- Closes the back of a test-tube bay, shields a power supply from solvent, and carries a travelling arm on top.
- Datum: x from the left wall, y back from this part's front face, z from the base plate. The right wall is at x = 276, the rear panel at y = 78.
- Linear rail, 232 long, on a level face at z = 283: centre x = 135.5, y = 16; M3 screws at ±12.5, ±62.5 and ±87.5 along x.
- Arm: about 1.5 kg, centred 150 mm in front of the rail, on a carriage 35 mm long.
- M4 posts at (15, 16), (256, 16) and (12, 43); M3 sensor screw at (24, 34.5).
- NEMA 17 belt motor below that face, axis (250, 43), with 3 mm of tensioning along x.
- Power supply behind: M3 at x = 35.5 and 250.5, z = 131 and 246.
- Cable bushing, 22 mm, at x = 208, z = 38.
- Spot-welded to the base plate and to both side walls.
- Yearly need: 1,000.

One folded sheet can be both wall and shelf, which fixes the rail's height to the wall without a joint. I use 2 mm aluminium 5052-H32, laser-cut, with the shelf folded last.

The arm's overhang puts 1.5 x 9.81 x 150 = 2,200 N mm into the shelf. It enters through the 35 mm carriage. If only that length of shelf took it, the stress would be 2,200 / (35 x 2² / 6) = 94 MPa, about half the 193 MPa at which this sheet yields. The rail spreads it further. The shelf is 72 mm deep, with a 22 mm flange turned down at the rear to stiffen it. Its end flanges are spot-welded to both side walls, so it isn't a free cantilever. They start 10 mm behind the wall's own side flanges, so the two sets don't collide.

Clinch nuts take the rail, post and sensor screws, because the sheet is too thin to tap. The motor's pilot and screw holes are slots 3 mm longer than wide, for belt tension. Standoffs keep the supply off the wall.

CAD program (build123d, mm):

```python
"""Bay wall, drawn where it stands in the machine: the brief's datum is at x = -98, y = 350, z = 12."""

from math import radians, tan
from build123d import *

T, BEND_R = 2, 2
B = T + BEND_R
FLANGE = 22
CLEAR = {3: 3.4, 4: 4.5, 5: 5.5}
CLINCH = {3: 4.2, 4: 5.4}
SIDE = 180
BACK = 430
BASE_Z = 12
BASE_X = 163
TOWER_X = -98
BAY_Y = 350
BAY_TOP = 295
DECK_Z = 384
FRONT_Y = 50
LEAN = 7  # degrees, of the machine's front panel
SCREEN_X = 64
RACK_X = (-18, 93)
TUBE_PITCH = 20.4
COLUMNS = 5
ARM_X = RACK_X[0] - (COLUMNS - 1) / 2 * TUBE_PITCH
BED_X = sum(RACK_X) / 2
BEAM_T = 8
BEAM_Z = 341
RAIL_Y = 366
X_STOPS = 120.5
RUNNER_W = 27
X_BELT_Y, X_MOTOR_X, X_IDLER_X, Y_MOTOR_Y, TENSION, SHELF_W = 393, 152, -86, 401, 3, 72
LOOP_Y = (315, 355)
SENSOR_W = 8
IO_X = 3
IO_Z = 445
BOARD_W = 160
BOARD_L = 124
UP, DOWN, LEFT, RIGHT, FORE, AFT = (0, 0, 1), (0, 0, -1), (-1, 0, 0), (1, 0, 0), (0, -1, 0), (0, 1, 0)
CUT = Mode.SUBTRACT
FLIP = Rot(180, 0, 0)


def at(x, y, z, way=UP):
    """A place whose z axis points along way."""
    return Plane((x, y, z), x_dir=AFT if way[0] else RIGHT, z_dir=way).location


def grid(dx, dy, z=0):
    return [Pos(x * dx / 2, y * dy / 2, z) for x in (-1, 1) for y in (-1, 1)]


def on(frames, places):
    return [frame * place for frame in frames for place in places]


def behind(places, depth):
    return on(places, [Pos(0, 0, -depth) * FLIP])


FRONT = Pos(0, FRONT_Y, DECK_Z) * Rot(90 - LEAN, 0, 0)
BEAM = Pos(ARM_X, 0, BEAM_Z)
X_RAIL = Pos(BED_X, RAIL_Y, BAY_TOP) * Rot(0, 0, 90)
STEPPERS = [at(X_MOTOR_X, X_BELT_Y, BAY_TOP - T), BEAM * at(0, Y_MOTOR_Y, BEAM_T, DOWN)]
X_POSTS = [at(X_IDLER_X, X_BELT_Y, BAY_TOP), *[at(BED_X + x, RAIL_Y, BAY_TOP) for x in (-X_STOPS, X_STOPS)]]
X_HOME = Pos(-74, RAIL_Y + (RUNNER_W + SENSOR_W) / 2 + 1, BAY_TOP) * Rot(0, 0, -90)
BOARD = Pos(85, 322, DECK_Z - T + 8)
COMPUTER = Pos(IO_X, BACK - 52, IO_Z + 8)
SUPPLY = at(45, BAY_Y + 8, 200.5, AFT)
BUSHES = {  # all the machine's cable bushings; only "bay" is in this part
    **{name: at(TOWER_X, y, z, RIGHT) for name, y, z in (("power", 400, 190), ("arm", LOOP_Y[0], 366), ("drip", 245, 362), ("valves", 200, 430),
                                                         ("motors", 290, 430), ("signals", 330, 430), ("optics", 300, 540))},
    "bed": at(TOWER_X + T, 330, 45, RIGHT), "bay": at(110, BAY_Y, 50, FORE), "lines": at(-135, BACK, 170, AFT), "drain": at(-135, BACK, 45, AFT),
    "screen": FRONT * Pos(SCREEN_X, 170, 0),
}
RAIL_HOLES = [Pos(0, y, 4.5) for y in (-87.5, -62.5, -12.5, 12.5, 62.5, 87.5)]
STEPPER_HOLES = grid(31, 31)
BOARD_HOLES = [*grid(BOARD_W - 10, BOARD_L - 10), Pos(0, 54), Pos(-4, -30)]
COMPUTER_HOLES = grid(126, 76)
SUPPLY_HOLES = grid(215, 115)
STANDOFFS = {sheet: on([unit * Pos(0, 0, -8)], holes) for sheet, unit, holes in (
    ("Deck", BOARD, BOARD_HOLES), ("Computer tray", COMPUTER, COMPUTER_HOLES), ("Bay wall", SUPPLY, SUPPLY_HOLES))}


def block(x0, x1, y0, y1, z0, z1, mode=Mode.ADD):
    with Locations(((x0 + x1) / 2, (y0 + y1) / 2, (z0 + z1) / 2)):
        Box(abs(x1 - x0), abs(y1 - y0), abs(z1 - z0), mode=mode)


def boss(places, d, z0, z1, mode=Mode.ADD):
    with Locations(*on(places, [Pos(0, 0, (z0 + z1) / 2)])):
        Cylinder(d / 2, abs(z1 - z0), mode=mode)


def drill(places, d, depth, point=False):
    boss(places, d, -depth, 0, CUT)
    if point:
        with Locations(*behind(places, depth)):
            Cone(d / 2, 0, d / 2 / tan(radians(70)), align=(Align.CENTER, Align.CENTER, Align.MIN), mode=CUT)


def motor_slots(place, depth):
    """A NEMA 17 seat that slides along its x axis, to tension the belt."""
    with BuildSketch(place) as slots:
        SlotCenterToCenter(TENSION, 22.5)
        with Locations(*STEPPER_HOLES):
            SlotCenterToCenter(TENSION, CLEAR[3])
    extrude(slots.sketch, depth, mode=CUT)


def flange(start, end, out, up, height=FLANGE, r=BEND_R, angle=90, t=T):
    """Bends a flange toward up on the edge from start to end of the sheet's outer face."""
    plane = Plane(start, out, Vector(out).cross(Vector(up)))
    with BuildSketch(plane) as section:
        with Locations((0, r + t)):
            Circle(r + t)
            Circle(r, mode=CUT)
            spokes = [Vector(0, -3 * (r + t)).rotate(Axis.Z, a) for a in (0, angle / 2, angle)]
            Polygon((0, 0), *[(v.X, v.Y) for v in spokes], align=None, mode=Mode.INTERSECT)
        with Locations(Pos(0, r + t) * Rot(0, 0, angle) * Pos(0, -r - t)):
            Rectangle(height - r - t, t, align=Align.MIN)
    run = Vector(end) - Vector(start)
    extrude(section.sketch, run.length, dir=run.normalized())


with BuildPart() as part:
    x0, x1, z0, z1, rear = TOWER_X + B, SIDE - T - B, BASE_Z + B, BAY_TOP - B, BAY_Y + SHELF_W - B
    block(x0, x1, BAY_Y, BAY_Y + T, z0, z1)
    flange((x0, BAY_Y, z1), (x1, BAY_Y, z1), UP, AFT, rear - BAY_Y)
    flange((x0, rear, BAY_TOP), (x1, rear, BAY_TOP), AFT, DOWN)  # stiffens the shelf under the arm
    for x, way in ((x0, LEFT), (x1, RIGHT)):
        flange((x, BAY_Y + 32, BAY_TOP), (x, rear - 4, BAY_TOP), way, DOWN)
    flange((x0 + 3, BAY_Y, z0), (BASE_X - 3, BAY_Y, z0), DOWN, AFT)
    flange((x0, BAY_Y, 26), (x0, BAY_Y, z1 - 3), LEFT, AFT)
    flange((x1, BAY_Y, 26), (x1, BAY_Y, z1 - 3), RIGHT, AFT)
    drill([*on([X_RAIL], RAIL_HOLES), X_HOME], CLINCH[3], 7)
    drill(X_POSTS, CLINCH[4], T)
    motor_slots(STEPPERS[0], T)
    boss(STANDOFFS["Bay wall"], CLINCH[3], 0, T, CUT)
    drill([BUSHES["bay"]], 22, T)

result = part.part
```
